Each steered front wheel of an outdoor robot turns on a fixed axle that stands out of an aluminium knuckle. Take the knuckle's outer face as zero. Behind it is a 20 mm bore, 28 mm deep. Outside it, two 17 × 35 × 10 bearings sit at 4 to 14 and 54 to 64 mm, with a 40 mm spacer between their inner rings. A 2.5 mm washer and an M12 locknut 14.4 mm high close the stack. The wheel's middle is at 19 mm and its tread has a radius of 182 mm. The tread can be pushed with 310 N from any side, on top of 130 N of weight. Rain and grit reach the axle. Yearly need: 240.

An outward push on the tread is the worst case, as the weight adds to it: 310 × 182 + 130 × 15 gives 58 N m. It meets the 17 mm journal at its shoulder, where the section modulus is 482 mm³, so the stress is 121 MPa. C45 steel carries that easily, and it turns and threads well.

The inner end is 20.06 mm over 26 mm, a press fit in the knuckle's bore. A 25 mm collar, 2 mm thick, lands on the knuckle's face and sets the depth. The next step, 22 mm across, ends at 4 mm and backs the first inner ring. The journal stops at 63.5 mm, half a millimetre inside the second bearing's face, so that the nut clamps the rings and not the shaft. A groove 3 mm wide and 9.6 mm across gives the M12 thread its run-out. It is turned against the tailstock, and the press seat follows in soft jaws. Zinc keeps off rust, with the fits masked.

The model, in CadQuery:

```python
"""Stub axle. Pressed into the knuckle up to z = 0; 6003 journals and an M12 end."""

import cadquery as cq

FRONT_RIM = (155, 146, 355)
PAD = (8, 22)
KINGPIN_Y = 219
KNUCKLE_REACH = 44
STUB_SEAT, BEARING_SPAN = 26, 40

FRONT_HUB_Y = FRONT_RIM[2] - PAD[1]
STUB_SHOULDER = FRONT_HUB_Y - 66 - KINGPIN_Y - KNUCKLE_REACH

end = STUB_SHOULDER + BEARING_SPAN + 19.5
edge = 0.5  # lead-in chamfer

# Half section through corners (diameter, z)
section = [
    (0, -STUB_SEAT),
    (20.06 - 2 * edge, -STUB_SEAT), (20.06, -STUB_SEAT + edge),
    (20.06, 0),
    (25 - 2 * edge, 0), (25, edge),
    (25, 2 - edge), (25 - 2 * edge, 2),
    (22, 2),
    (22, STUB_SHOULDER - edge), (22 - 2 * edge, STUB_SHOULDER),
    (17, STUB_SHOULDER),
    (17, end - edge), (17 - 2 * edge, end),
    (9.6, end), (9.6, end + 3),  # thread relief groove
    (12, end + 3),
    (12, end + 19),
    (9.6, end + 20.2),
    (0, end + 20.2),
]

result = (
    cq.Workplane("XZ")
    .polyline([(d / 2, z) for d, z in section])
    .close()
    .revolve(360, (0, 0, 0), (0, 1, 0))
)
```
